- Insulates the wire in one slot of a motor's stator from the iron.
- The slot lies between two parallel-sided teeth, 10.5 mm wide and 30° apart. It begins 38.6 mm from the shaft axis and ends at 50.6 in its back corners and 52.1 in the middle between them. It has 0.8 mm corners and a 3 mm wide mouth toward the bore.
- The core is 41 mm long. Plastic end pieces continue the slot by 4 mm at each end.
- Wire goes in through the mouth by needle; a strip closes the mouth afterwards.
- 600 V link, with earthed iron. Wire at up to 150 °C, then dipped in resin.
- Every tenth of thickness takes room from the copper.
- 240,000 a year.

Sheet folded to the slot's shape is the thinnest insulation that can be slid in before winding. I use PET sheet of 0.3 mm, faced with aramid paper, because plain PET film is not rated for 150 °C.

The liner follows the whole wall of the slot and turns in over both tooth tips, leaving only the 3 mm mouth open for the needle. The folded lips also give the closing strip something to bear on.

It is 49 mm long. The extra 4 mm at each end lies in the plastic end pieces and lengthens the path over the surface from wire to core. The blank is a plain rectangle, cut on a steel-rule die and folded hot over a form so that it keeps its corners.

The part in FreeCAD (millimetres):

```python
"""Slot liner."""

from math import cos, radians, tan

import FreeCAD as App
import Part
from FreeCAD import Vector

STACK_LEN = 47
END_T = 3
TEETH = 12
TOOTH_W = 10.5
SLOT_IN, SLOT_BACK, SLOT_MOUTH, SLOT_R = 38.6, 50.3, 3, 0.8  # the back is square to each tooth
LINER_T, LINER_OVER = 0.3, 4  # the liner stands out of the core by the winding's creepage distance
CORE_LEN = STACK_LEN - 2 * END_T
PITCH = 360 / TEETH
LINER_LEN = CORE_LEN + 2 * LINER_OVER


def slope(angle):
    return tan(radians(angle))


def turned(x, y, angle):
    p = App.Rotation(Vector(0, 0, 1), angle).multVec(Vector(x, y, 0))
    return p.x, p.y


def slot_corners(inset=0):
    """Half of the slot that lies along X, between two parallel-sided teeth: at the tooth's tip, at its root, and in the middle of the back."""
    near, back, flank, lean = SLOT_IN + inset, SLOT_BACK - inset, TOOTH_W / 2 + inset, cos(radians(PITCH / 2))
    return [(near, near * slope(PITCH / 2) - flank / lean), turned(back, -flank, PITCH / 2), (back / lean, 0)]


def slot_prism(inset=0):
    half = slot_corners(inset)
    corners = [(x, -y) for x, y in half[:-1]] + half[::-1]
    points = [Vector(x, y, -LINER_LEN / 2) for x, y in corners]
    slot = Part.Face(Part.makePolygon(points + points[:1])).extrude(Vector(0, 0, LINER_LEN))
    upright = [e for e in slot.Edges if e.BoundBox.ZLength > LINER_LEN / 2]
    return slot.makeFillet(SLOT_R - inset, upright)


liner = slot_prism().cut(slot_prism(LINER_T))
mouth = Part.makeBox(2, SLOT_MOUTH, LINER_LEN, Vector(SLOT_IN - 1, -SLOT_MOUTH / 2, -LINER_LEN / 2))
liner = liner.cut(mouth)

result = liner
Part.show(result)
```
